A pair of these upright plates holds the flight camera at a drone's nose. The two are alike, 4,000 a year.

Heights are from the underside of the drone's 2.5 mm top plate; y is from the craft's centre, nose forward. The top plate has an inward-facing notch for each, 16.6 mm long from y = 44.6 to 61.2 mm and 1.5 mm deep. Inner faces end up 20.2 mm apart. After fitting, a stop sits 0.3 mm inside each inner face, from y = 37 to 44.4 mm and from 0 to 3 mm below the top plate.

A 20 mm camera, or a 19 mm one with a 0.5 mm washer on each side, pivots on M2 side screws about 5 mm above datum. It needs some fore-and-aft adjustment round y = 56 mm and tilts up to 30 degrees. A narrower camera's M2 screws pass at y = 58.2 mm, 3.5 mm below datum. Expect light crash knocks.

The notch depth and the spacing fix the thickness at 1.5 mm. Phenolic laminate is light and stiff enough for a small camera, and a flat profile can be milled from sheet without tooling.

The plate grips the top plate by its own shape. A neck 16.68 mm long presses into the 16.6 mm notch, and shoulders at both ends overlap the sheet above and below. The slots between the shoulders are 2.65 mm high for the 2.5 mm sheet. Small round reliefs clear their inner corners, where a cutter would otherwise leave a radius. The rear shoulder reaches back to y = 42 mm, so the stop can catch it below the sheet.

The camera slot is 8.6 x 2.2 mm and gives an M2 screw 6.6 mm of travel. A 2.2 mm hole below it passes the narrow camera's screw. A lobe lower down carries a spare hole for a cross standoff.

CAD program (CadQuery, mm):

```python
"""Camera plate, drawn flat: x is the craft's y, and y is the height from the underside of the top plate."""

from math import sin, sqrt, tan
import cadquery as cq

M2_CLOSE = 2.2
TOP_T = 2.5
FORK_BACK, FORK_FRONT = 44.6, 61.2  # the notch that keys a camera plate
CHEEK_T, CHEEK_RELIEF_D, SHOULDER_R = 1.5, 1, 0.4
CHEEK_PRESS = 0.08  # the neck is so much longer than the fork's notch
NECK_ENDS = (FORK_BACK - CHEEK_PRESS / 2, FORK_FRONT + CHEEK_PRESS / 2)
CHEEK_PLAY = 0.15  # the shoulders stand so much further apart than the top plate's sheet is thick
SHOULDERS = (-CHEEK_PLAY / 2, TOP_T + CHEEK_PLAY / 2)
CHEEK_BACK, CHEEK_FRONT, CHEEK_LOBE_R = 42, 63.5, 3.1
CHEEK_CROWN = [(CHEEK_FRONT, 6.8, 1.5), (59, 11.6, 2), (CHEEK_BACK, 5.4, 1.2)]
CHEEK_BELLY = [(CHEEK_BACK, -2.6, 1), (53.5, -1.6, 12), (CHEEK_FRONT - 2 * CHEEK_LOBE_R, -6, 3)]
CHEEK_LOBE = (CHEEK_FRONT - CHEEK_LOBE_R, -9.8)  # a spare hole for a cross standoff; no camera seat
CHEEK_SLOT, CHEEK_SLOT_L, CHEEK_SLOT_W = (55.8, 5), 8.6, M2_CLOSE
EAR_H = 7
PIVOT_Y = 58.2


def crossing(a, a_r, b, b_r, near):
    """The point where two circles cross, the one nearer to a given point."""
    span = b - a
    along = (span.Length**2 + a_r**2 - b_r**2) / (2 * span.Length)
    across = sqrt(a_r**2 - along**2)
    ahead = span.normalized()
    aside = cq.Vector(-ahead.y, ahead.x)
    points = [a + ahead * along + aside * side for side in (-across, across)]
    return min(points, key=lambda p: (p - near).Length)


def rounded(points):
    """The closed outline inside corners (x, y, radius); arcs too long for the side between them meet where they cross."""
    starts, ends, centres = [], [], []
    for before, (x, y, r), after in zip(points[-1:] + points, points, points[1:] + points[:1]):
        here = cq.Vector(x, y)
        back = (cq.Vector(*before[:2]) - here).normalized()
        on = (cq.Vector(*after[:2]) - here).normalized()
        half = back.getAngle(on) / 2
        reach = r / tan(half)
        starts.append(here + back * reach)
        ends.append(here + on * reach)
        centres.append(here + (back + on).normalized() * (r / sin(half)))

    for i in range(len(points)):
        j = (i + 1) % len(points)
        side = cq.Vector(*points[j][:2]) - cq.Vector(*points[i][:2])
        if (starts[j] - ends[i]).dot(side.normalized()) < -1e-6:
            ends[i] = starts[j] = crossing(centres[i], points[i][2], centres[j], points[j][2], ends[i])

    last = ends[-1]
    outline = cq.Workplane("XY").moveTo(last.x, last.y)
    for start, end, centre, (_, _, r) in zip(starts, ends, centres, points):
        if (start - last).Length > 1e-6:
            outline = outline.lineTo(start.x, start.y)
        if r:
            middle = centre + ((start + end) * 0.5 - centre).normalized() * r
            outline = outline.threePointArc((middle.x, middle.y), (end.x, end.y))
        last = end
    return outline.close()


CHEEK_HOLES = [CHEEK_LOBE, (PIVOT_Y, -EAR_H / 2)]
CHEEK_RELIEFS = [(y, z) for y in NECK_ENDS for z in SHOULDERS]


def cheek_outline():
    """A neck between two notches is pressed into the fork; the shoulders overlap the top plate above and below."""
    (back, front), (low, high) = NECK_ENDS, SHOULDERS
    chin = CHEEK_LOBE[1] - CHEEK_LOBE_R
    return rounded([
        *CHEEK_CROWN, (CHEEK_BACK, high, SHOULDER_R), (back, high, 0), (back, low, 0), (CHEEK_BACK, low, SHOULDER_R),
        *CHEEK_BELLY, (CHEEK_BELLY[-1][0], chin, CHEEK_LOBE_R), (CHEEK_FRONT, chin, CHEEK_LOBE_R),
        (CHEEK_FRONT, low, SHOULDER_R), (front, low, 0), (front, high, 0), (CHEEK_FRONT, high, SHOULDER_R)])


plate = cheek_outline().extrude(CHEEK_T)
cuts = (
    cq.Workplane("XY")
    .pushPoints([CHEEK_SLOT]).slot2D(CHEEK_SLOT_L, CHEEK_SLOT_W)
    .pushPoints(CHEEK_HOLES).circle(M2_CLOSE / 2)
    .pushPoints(CHEEK_RELIEFS).circle(CHEEK_RELIEF_D / 2)
    .extrude(CHEEK_T)
)

result = plate.cut(cuts)
```
